- Ends the forearm tube of a robot at the elbow, so that the forearm can be unclamped and put back in the same position.
- Tube: aluminium, 93 mm outside, 3 mm wall, drawn to ±0.35 mm. It ends 20.9 mm from the joint face (the datum).
- Mating collar: flange 97 mm, bore 80 mm, a 0.2 mm friction shim, and a 4 mm dowel at 44 mm radius standing 4 mm proud.
- A two-part clamp wedges both flanges with 47 kN. It wants a rim 5 mm thick, a back sloping 15°, a neck of 89 mm, and free room to 17.9 mm from the datum.
- Peak loads: 690 N m bending, 454 N m twist.
- Two cables and a 6 mm air hose pass through the middle.
- No splashes may get in at the joint.
- 200 a year.

The tube is too thin for a flange of its own, so this ring brings the flange and is bonded into the tube. It is turned from 6061 tube, because all its working surfaces share one axis.

The bonded end is 42 mm long and 86.4 mm across. Its 0.6 mm gap on the diameter takes up the tube's tolerance while a jig holds the ring true. Bending loads the adhesive with 690,000 / (π × 43.3² × 42) = 2.8 MPa and twist with 0.9, both low for an epoxy. The weakest section is the root of the bonded end, 86.4 mm outside and 80 inside, where bending makes 41 MPa.

A pilot 5 mm long, with 0.06 mm clearance, centres the flange in the collar. A groove in it takes an O-ring of 1 mm cord against splashes. The dowel enters a radial slot 4.03 mm wide, so it sets only the angle and doesn't fight the pilot. The narrowest bore is 74 mm, ample for cables and hose.

The part in FreeCAD (millimetres):

```python
"""Root ferrule. Its joint face, the datum, lies at z = 43.1, and the tube lies toward +z."""

import math
import FreeCAD as App
import Part
from FreeCAD import Vector

LEAD = 0.5  # lead-in chamfer
PLAY = 0.03  # clearance of the dowel, added to its slot's width
CAN_PLAY = 0.06  # clearance of the pilot in the collar's bore, taken off the pilot's diameter
SHIM = 0.2  # friction shim between the two flanges
SEAT_GROOVE = (1.3, 0.8)
PILOT_LENGTH = 5
FORE_TUBE = 93
FORE_WALL = 3
ROOT_SHOULDER = 25
ROOT_COLLAR = 61
BAND_PLAY = 0.3
FLANGE_TIP, FLANK, FERRULE_LIP, FERRULE_PILOT = 5, 15, 3, 3  # a flange's thickness and slant; the shoulder under the tube, the pilot's wall
LINK_DOWEL = (4, 8)
LINK_SLOT_DEPTH = 4.3
BORE, NECK, FLANGE, DOWEL = 80, 89, 97, 44
FORE_PLUG = 42
PLUG_WALL = 3
TUBE_GLUE = 0.6  # on the diameter: the epoxy takes up the drawn tube's +-0.35 while a jig holds both ferrules by their pilots and slots


def outline(corners):
    """Corners (diameter, z) or (diameter, z, chamfer) of a closed half section, as points in the XZ plane."""
    plain, points = [Vector(c[0] / 2, 0, c[1]) for c in corners], []
    for k, corner in enumerate(corners):
        if len(corner) > 2:
            for p in (plain[k - 1], plain[(k + 1) % len(plain)]):
                side = p - plain[k]
                points.append(plain[k] + side * (corner[2] / side.Length))
        else:
            points.append(plain[k])
    return points


def half_section(corners):
    points = outline(corners)
    return Part.Face(Part.makePolygon(points + points[:1]))


def slot_size(dowel):
    return dowel[0] + 1, dowel[0] + PLAY


def dowel_slot(dowel, position, depth):
    """The pilot centres a face; the dowel, in this slot, only clocks it."""
    length, width = slot_size(dowel)
    r, x = width / 2, (length - width) / 2
    a, b, c, d = Vector(-x, -r, 0), Vector(x, -r, 0), Vector(x, r, 0), Vector(-x, r, 0)
    wire = Part.Wire([
        Part.LineSegment(a, b).toShape(),
        Part.Arc(b, Vector(x + r, 0, 0), c).toShape(),
        Part.LineSegment(c, d).toShape(),
        Part.Arc(d, Vector(-x - r, 0, 0), a).toShape(),
    ])
    return Part.Face(wire).extrude(Vector(0, 0, depth)).translated(position)


ROOT_CLAMP = (ROOT_SHOULDER + BAND_PLAY, ROOT_COLLAR - BAND_PLAY)  # its ends


def seam_z(band):
    low, high = band
    return (low + high) / 2


def flank_z(band, diameter):
    """Where the ferrule's flank has this diameter."""
    return seam_z(band) + SHIM / 2 + FLANGE_TIP + (FLANGE - diameter) / 2 * math.tan(math.radians(FLANK))


def flange_section(band):
    """From the face over the rim, and down the flank to the neck."""
    return [(FLANGE, seam_z(band) + SHIM / 2, 0.3), (FLANGE, flank_z(band, FLANGE), 0.3), (NECK, flank_z(band, NECK), LEAD)]


def pilot_groove(band):
    """For the O-ring that keeps splashes out of the link: diameter, from, to."""
    middle = seam_z(band) - PILOT_LENGTH / 2 + SHIM
    return BORE - 2 * SEAT_GROOVE[1], middle - SEAT_GROOVE[0] / 2, middle + SEAT_GROOVE[0] / 2


def ferrule_section(band, tube, wall, plug):
    """From the pilot over flange, neck and shoulder to the end that is bonded into the tube, and back down the bore."""
    face, shoulder = seam_z(band) + SHIM / 2, band[1] + BAND_PLAY
    pilot, way, outside, top = BORE - CAN_PLAY, BORE - 2 * FERRULE_PILOT, tube - 2 * wall - TUBE_GLUE, shoulder + FERRULE_LIP
    inside, (groove, low, high) = math.floor(outside) - 2 * PLUG_WALL, pilot_groove(band)
    return [(way, face - PILOT_LENGTH, LEAD), (pilot, face - PILOT_LENGTH, 1), (pilot, low), (groove, low), (groove, high), (pilot, high), (pilot, face),
            *flange_section(band), (NECK, shoulder), (tube, shoulder), (tube, top),
            (outside, top), (outside, top + plug, 1), (inside, top + plug, LEAD), (BORE, face + 2 * FERRULE_PILOT), (way, face + FERRULE_PILOT)]


ROOT_FERRULE = (ROOT_CLAMP, FORE_TUBE, FORE_WALL, FORE_PLUG)


def ferrule(band, *tube):
    body = half_section(ferrule_section(band, *tube)).revolve(Vector(0, 0, 0), Vector(0, 0, 1), 360)
    return body.cut(dowel_slot(LINK_DOWEL, Vector(DOWEL, 0, seam_z(band) + SHIM / 2), LINK_SLOT_DEPTH))


result = ferrule(*ROOT_FERRULE)
Part.show(result)
```
